- The face of a round mode key on a pool cleaner: pressed 1.5 mm by a finger, it carries a magnet toward a sensor and shows which of four lamps is lit.
- Datum: the key's axis and the deck, z up.
- Ring round it: opening 57.6, top at z 9.4. Under the opening it steps out to 60 at z 6.8, which holds the key in. Two ribs at x 29.35, y ±4, can stop rotation.
- Window below: its top at z 2 ends the stroke.
- Spring: 16 outside, 14.6 inside, 5.8 long at rest, standing on the window; 1.5 N at rest, 2 N pressed.
- Magnet: 6 across, 3 high, its lower face at z 3.5 at rest.
- Lamps: below, at radius 20, every 90° from x. Unlit ones should not show.
- Wet, in full sun. Quantity: 20,000 a year.

Lamps must shine through a face that otherwise looks dark, so the cap is moulded in smoked polycarbonate. Its roof is 2.2 mm thick, and thinned to 1.2 mm over each lamp in a cone-shaped hollow that leaves a bright spot about 8 mm across.

The head is 57 mm across, with 0.3 mm all round in the ring, and stands 0.6 mm proud so that a finger finds it. A flange 59.4 mm across rests under the ring's step and keeps the cap in against the spring.

The flange is cut to a flat 29.1 mm from the axis. It faces the ring's two ribs with 0.25 mm between, and it also leaves room for the gate. Alone it would not keep the bright spots over their lamps: the round of the flange passes the ribs once the cap shifts 0.2 mm away from them, and it has 0.3 mm to shift. So the flange also has a notch opposite the flat, 4.4 mm wide and cut in to x -28.6. The ring's designer is asked for a third rib to stand in it, 4 mm wide, reaching in to x -28.8 and from the step down to z 3, which leaves 0.2 mm on each side and at its tip. Flange and rib still overlap by 0.5 mm with the cap pushed aside. Without that rib the cap can turn, so the ring's mould must have it.

A central stem holds the magnet in a pocket just over 6 mm wide. The stem ends 1.5 mm above the window, so it sets the stroke itself. The spring fits round it and bears on the roof.

The part in FreeCAD (millimetres):

```python
"""Key cap. Smoked, and thinned over each lamp so that its light shows through. Origin on the key's axis, level with the deck."""

import math
import FreeCAD as App
import Part
from FreeCAD import Vector

KEY_Z = 240
KEY_TOP = 250
KEY_D = 57
KEY_TRAVEL = 1.5
LAMP_R, LAMP_ANGLES = 20, (90, 180, 270, 0)  # under the key's four marks: three modes and on/off


def polar(r, degrees):
    return r * math.cos(math.radians(degrees)), r * math.sin(math.radians(degrees))


def block(x0, x1, y0, y1, z0, z1):
    return Part.makeBox(x1 - x0, y1 - y0, z1 - z0, Vector(x0, y0, z0))


def turned(points):
    """Corners (r, z) revolved about z."""
    corners = [Vector(x, 0, z) for x, z in points]
    face = Part.Face(Part.makePolygon(corners + corners[:1]))
    return face.revolve(Vector(0, 0, 0), Vector(0, 0, 1), 360)


r, high = KEY_D / 2, KEY_TOP - KEY_Z
part = turned([(0, high), (r - 0.05, high), (r, 6.8), (r + 1.2, 6.8), (r + 1.2, 5.3), (r - 1.8, 5.3), (r - 1.85, high - 2.2),
               (4.8, high - 2.2), (4.7, 2 + KEY_TRAVEL), (3.4, 2 + KEY_TRAVEL), (3.08, 3.8), (3.04, 6.5), (2.2, 6.5), (2.1, high - 2.2), (0, high - 2.2)])
rim = [e for e in part.Edges if e.BoundBox.ZMin > high - 0.01 and e.BoundBox.XMax > r - 0.1]
part = part.makeFillet(0.8, rim)

part = part.cut(block(r + 0.6, r + 3, -12, 12, 0, 6.8))  # a flat for the gate
part = part.cut(block(-r - 3, -r - 0.1, -2.2, 2.2, 0, 6.8))  # a notch for the ring's third rib, which keeps the cap from turning
for a in LAMP_ANGLES:
    part = part.cut(Part.makeCone(5, 4, 1, Vector(*polar(LAMP_R, a), high - 2.2)))

result = part.removeSplitter()
Part.show(result)
```
